Two 28 mm bearings sit in the bore of a ball screw's support block, and this part clamps their outer rings and takes up to 3,250 N of thrust from them. Taking the block's front face as datum, the rings end 2 mm inside it, or up to 0.5 mm deeper with a narrow pair. A 15 mm collar runs from 2 mm inside to 5 mm outside and needs a 24 by 5 mm shaft seal around it; then comes a turning 16 mm boss, and from 6.5 mm outside a nut 27 mm across its corners. The block offers four M4 threads, 8 mm deep, on a 25 mm square, in a face 34 mm wide that ends 18 mm above the axis. Dust must stay out. We need 60,000 a year.

At 60,000 a year a die pays for the outline, so I press and sinter the plate in steel. The spigot and seal seat are turned in one chucking, to run true to each other.

The spigot must touch the rings before the plate touches the block. It is 2.7 mm long for a 2 mm depth, which leaves a 0.7 mm gap; a pair 0.5 mm narrow still leaves 0.2 mm. Its diameter of 27.94 mm centres it in the bore.

The plate is 34 mm square and 5 mm thick, so its outer face lies 5.7 mm from the block, 0.8 mm short of the turning nut. A 17 mm hole clears the boss by 0.5 mm all round. Counterbores 3 mm deep take low screw heads and leave 2 mm of metal under them; normal heads, 4 mm high, would stand out by 1 mm. The roots of spigot and seal seat have 0.5 mm fillets, because the plate bends there.

The part in build123d (millimetres):

```python
"""Bearing cover. Sintered; its outer face lies at z = 0."""

import math
from build123d import *

SMALL_EDGE = 0.3
CROWN_W = 34
SHAFT_HOLE_D = 17
COVER_T, COVER_CORNER, COVER_PITCH = 5, 2, 25
COVER_HOLE_D, COVER_BORE_D, COVER_BORE_L = 4.5, 7.4, 3  # for low heads, which leave 2 mm of sintered steel under them
PUNCH_LAND, COVER_FILLET = 0.2, 0.5  # the flat beside a pressed chamfer; the roots of spigot and seal seat
SPIGOT_L, SPIGOT_PLAY = 2, 0.06
COVER_GAP = 0.7  # left under the cover, so that its spigot clamps the outer rings of the narrowest matched pair (ISO 492: each up to 0.25 under width)
SEAL_D = 24
SEAL_LAND = 1.5
FIXED_BEARING_D = 28
ON_BASE = (Align.CENTER, Align.CENTER, Align.MIN)
COVER_HOLES = [(x * COVER_PITCH / 2, y * COVER_PITCH / 2) for x, y in ((-1, -1), (-1, 1), (1, 1), (1, -1))]
SPIGOT_D, COVER_L = FIXED_BEARING_D - SPIGOT_PLAY, COVER_T + COVER_GAP + SPIGOT_L


def turned(outline):
    """A (radius, z) outline revolved about Z."""
    with BuildPart() as solid:
        with BuildSketch(Plane.XZ):
            Polygon(*outline, align=None)
        revolve(axis=Axis.Z)
    return solid.part


def cover_outline(inset=0):
    half = CROWN_W / 2 - inset
    cut = half - COVER_CORNER + inset * (2 - math.sqrt(2))
    return [(cut, half), (-cut, half), (-half, cut), (-half, -cut), (-cut, -half), (cut, -half), (half, -cut), (half, cut)]


def cover_plate(thick):
    """The plate as the die leaves it: each chamfer ends in a flat."""
    hole = SHAFT_HOLE_D / 2
    bore = turned([(0, 0), (hole + PUNCH_LAND + SMALL_EDGE, 0), (hole + PUNCH_LAND, SMALL_EDGE), (hole, SMALL_EDGE), (hole, thick), (0, thick)])
    with BuildPart() as plate:
        with BuildSketch(Plane.XY.offset(SMALL_EDGE)):
            Polygon(*cover_outline(), align=None)
        extrude(amount=thick - SMALL_EDGE)
        with BuildSketch(Plane.XY.offset(SMALL_EDGE)):
            Polygon(*cover_outline(PUNCH_LAND), align=None)
        with BuildSketch():
            Polygon(*cover_outline(PUNCH_LAND + SMALL_EDGE), align=None)
        loft(ruled=True)
        add(bore, mode=Mode.SUBTRACT)
        with Locations(*COVER_HOLES):
            Hole(COVER_HOLE_D / 2)
    return plate.part


plate, spigot, seal = cover_plate(COVER_T), SPIGOT_D / 2, SEAL_D / 2
with BuildPart() as cover:
    add(plate)
    with Locations((0, 0, SEAL_LAND)):
        Cylinder(spigot, COVER_L - SEAL_LAND, align=ON_BASE)
        Cylinder(seal, COVER_L, align=ON_BASE, mode=Mode.SUBTRACT)
    chamfer(cover.edges().group_by(Axis.Z)[-1], SMALL_EDGE)
    fillet([edge for edge in cover.edges().filter_by(GeomType.CIRCLE) for r, z in ((spigot, COVER_T), (seal, SEAL_LAND))
            if math.isclose(edge.radius, r) and math.isclose(edge.arc_center.Z, z)], COVER_FILLET)
    with Locations(*COVER_HOLES):
        Cylinder(COVER_BORE_D / 2, COVER_BORE_L, align=ON_BASE, mode=Mode.SUBTRACT)  # for DIN 7984 M4

result = cover.part
```
